Eighteen of these stand in the base of a hand-turned voltage selector, so we need 9000 a year. Each joins one winding lead to a moving ring. Zero is the underside of the base, which is 12 mm thick and has a 6.2 hole for each contact.

The contacts stand in three rows of six on a circle of 70 radius, 18° apart in each row. A copper ring, 40 across, rolls against two neighbours at once, between 1 and 15 below the base, pressed by 24 N. A turning plate of 61 radius passes inside them, from 15 to 23 below. Each lead ends in a lug 14 wide, with a 6.4 hole 8 from its tip. It hangs down and must be fastened from outside without twisting. The current is 56 A, and the selector moves only when dead. Everything is in hot oil for decades.

The ring rolls along a row of contacts, so each should be a smooth round pin. I take 12 mm drawn brass, whose skin is already good enough to be the contact face. Neighbours are 22 apart, which leaves 10 between pins, and the turning plate passes with 3 to spare.

An M6 stud, 22 long, is turned on the upper end. It passes the base and takes a washer and nut, with the pin's shoulder tight against the underside.

The pin hangs down 46. Its last 16 mm has a milled flat facing outward, with a tapped M6 hole in the middle. The lug's tip meets the shoulder at the top of the flat, so it can't turn as the screw is tightened. The flat leaves 9 mm of thread. Across that hole about 39 mm² of brass remains, or 1.4 A/mm². Silver plating keeps contact and lug faces low in resistance in hot oil.

CAD program (build123d, mm):

```python
"""Fixed contact. The tap lead's crimped lug is screwed to the flat at its lower end, whose shoulder keeps it from turning"""

from build123d import *

CONTACT_D = 12
CONTACT_L = 46
CONTACT_M = 6
CONTACT_STUD_L = 22
CONTACT_FLAT, CONTACT_FLAT_L = 3, 16
LUG_SCREW_Z = CONTACT_FLAT_L / 2 - CONTACT_L
UP = (Align.CENTER, Align.CENTER, Align.MIN)
DOWN = (Align.CENTER, Align.CENTER, Align.MAX)


def contact_pin():
    with BuildPart() as part:
        Cylinder(CONTACT_D / 2, CONTACT_L, align=DOWN)
        chamfer(part.edges().sort_by(Axis.Z)[0], 1)
        Cylinder(CONTACT_M / 2, CONTACT_STUD_L, align=UP)
        chamfer(part.edges().sort_by(Axis.Z)[-1], 0.7)
    return part.part


with BuildPart() as part:
    add(contact_pin())
    with Locations((CONTACT_FLAT, 0, LUG_SCREW_Z)):
        Box(CONTACT_D, CONTACT_D, CONTACT_FLAT_L, align=(Align.MIN, Align.CENTER, Align.CENTER), mode=Mode.SUBTRACT)
    with Locations(Plane.YZ), Locations((0, LUG_SCREW_Z)):
        Hole(CONTACT_M / 2)

result = part.part
```
